- Job: stiffen the upper cap of a drone's wing spar where bending is greatest, between the two tail booms (955 mm either side of the centreline).
- The cap below is a 25.4 mm square 7075 bar with a flat top face, which is the datum.
- The wing skin's inner face lies 19.7 mm above the datum out to 1,050 mm each side. Beyond that it slopes down toward the tip.
- The upper and lower caps are 98.6 mm apart between centres. The lower one already has a 25.4 × 9.53 mm strip bonded beneath it.
- Bending is 20.4 kN m at the 3.8 g limit, with the upper side in compression.
- It is closed inside the wing, between the spar's two webs, which stand 25.7 mm apart.
- Quantity: six a year.

Counting the caps alone, 20.4 kN m gives about 395 MPa. Extra metal works best as far from the spar's middle as possible, so I fill the space under the skin.

A 19.05 mm thick stock bar leaves about 0.6 mm for glue and clearance. It is 25.4 mm wide, like the cap, so its whole underside is bonded. With it and the lower strip, the section reaches 6.6 × 10⁶ mm⁴ and the highest stress falls to 249 MPa. I choose 7075 to match the cap's strength.

The bar is 2,100 mm long. It covers both booms and stops where the skin starts to fall, so it stays straight and needs only sawing, the tapers described below and paint, which must be kept off the underside and both sides, as they are glued to the cap and the webs. There are no holes to weaken it. The ends load the glue hardest. The lift outboard still bends the wing by about 13 kN m there, which would put 59 kN into a bar of full thickness. Some 60% of that would pass within the first 20 mm, at about 70 MPa of shear, where epoxy holds about 30. So I taper the top at both ends, from full thickness to 0.5 mm over the last 500 mm. The bar is then only 1.2 mm thick 20 mm in from each end and takes up at most 8 kN by there, which is about 15 MPa in the glue. The caps alone can carry the bending at the ends, at about 250 MPa, and further in the bar thickens fast enough to keep the spar below that as the bending grows. The lower strip ends square at the same places, with about 43 kN to pass through its own glue, so I ask its designer to taper its underside likewise, to 0.5 mm over the last 500 mm. The ends remain the place to watch in the wing's proof test.

The part in build123d (millimetres):

```python
"""Upper spar doubler. The origin is the bar's middle; the datum, the cap's top face, lies a glue line below its underside at z = -9.525."""

from build123d import *

SLAB = 25.4
PITCH = {3: 0.5, 4: 0.7, 5: 0.8, 6: 1, 8: 1.25, 10: 1.5, 11.11: 1.27, 12: 1.75, 14: 1.5, 24: 1.5}
WING = [(-100, 635, 980, 103, 54), (1050, 635, 980, 103, 54), (4560, 526, 502, 53, 28)]
DOUBLERS = {"Upper spar doubler": (1, 19.05), "Lower spar doubler": (-1, 9.53)}  # between the booms: 20.4 kN m at 3.8 g gives 250 MPa
TAPER, TIP = 500, 0.5  # length of the taper at each end, and the thickness left there: square ends would load the glue with 70 MPa


def peg(start, along, d, length):
    return Solid.make_cylinder(d / 2, length, Plane(start, z_dir=along))


def drill(bores):
    """A blind tapped hole has its core drilled three pitches further."""
    for bore in bores:
        add(peg(bore.at, bore.along, bore.d, bore.depth), mode=Mode.SUBTRACT)
        if bore.how == "tap":
            add(peg(bore.at, bore.along, round(bore.d - PITCH[bore.d], 1), bore.depth + 3 * PITCH[bore.d]), mode=Mode.SUBTRACT)


def doubler_size(name):
    return 2 * WING[1][0], SLAB, DOUBLERS[name][1]


long, wide, thick = doubler_size("Upper spar doubler")
bores = ()

with BuildPart() as bar:
    with BuildSketch(Plane.XZ):
        Polygon((-long / 2, -thick / 2), (long / 2, -thick / 2), (long / 2, TIP - thick / 2), (long / 2 - TAPER, thick / 2), (TAPER - long / 2, thick / 2), (-long / 2, TIP - thick / 2), align=None)
    extrude(amount=wide / 2, both=True)
    drill(bores)

result = bar.part
```
